Behind the teeth of a motor's pinion is a hub with an open slot for its key. A collar round the hub has to press the key down into the shaft. Datum: the rear face of the teeth.

- Hub: 25.97 mm diameter, reaching 25.5 mm back. It is ground, and the collar slides on by hand.
- Slot: 6 mm wide, from 1.5 mm to the hub's end.
- Key: from 2 to 22 mm, its top 12 mm from the axis.
- The collar must stay put at 1,500 rpm in both directions and come off with a hand tool.
- Nothing may stand out from its rim.
- Room: 45 mm diameter, from 0 to 20 mm.
- Oil mist; 400 a year.

One set screw can do both jobs: it presses on the key and so holds the collar too. That needs a wall thick enough for a thread. With a 26 mm bore and a 40 mm outside the wall is 7 mm, which gives an M5 screw 1.4 diameters of thread. From the rim at 20 mm to the key's top at 12 mm is 8 mm. An 8 mm screw would have nothing to spare: it may be 0.29 mm over length, and would then stand out from the rim. So the screw is an M5 x 6, which ends 2 mm below the rim and still fills 5 mm of the wall's thread, one diameter. Medium thread locker keeps it from working loose as the motor reverses, and a hex key still undoes it.

The collar is 12 mm long and sits against the teeth. Its screw hole is in the middle, 6 mm behind them, and meets the key well inside its length.

It carries almost no load, so free-cutting steel is enough. It is turned and parted from bar, drilled and tapped through one wall, and blackened against the oil mist's moisture. Chamfers of 0.6 mm ease it onto the hub.

CAD program (FreeCAD, mm):

```python
"""Collar."""

import FreeCAD as App
import Part
from FreeCAD import Vector

LEAD_IN = 0.6
PINION_HUB_D = 26
COLLAR_D, COLLAR_L = 40, 12  # a piece of its own, so that the hob can run out
COLLAR_SCREW_M = 5  # the collar slides over the slot, and its set screw, 6 long, bears on the key

collar = Part.makeCylinder(COLLAR_D / 2, COLLAR_L)
collar = collar.cut(Part.makeCylinder(PINION_HUB_D / 2, COLLAR_L + 2, Vector(0, 0, -1)))
rims = [e for e in collar.Edges if isinstance(e.Curve, Part.Circle)]
collar = collar.makeChamfer(LEAD_IN, rims)

# the screw's hole, through one wall only
screw_hole = Part.makeCylinder(COLLAR_SCREW_M / 2, COLLAR_D / 2 + 1, Vector(0, 0, COLLAR_L / 2), Vector(0, 1, 0))

result = collar.cut(screw_hole)
Part.show(result)
```
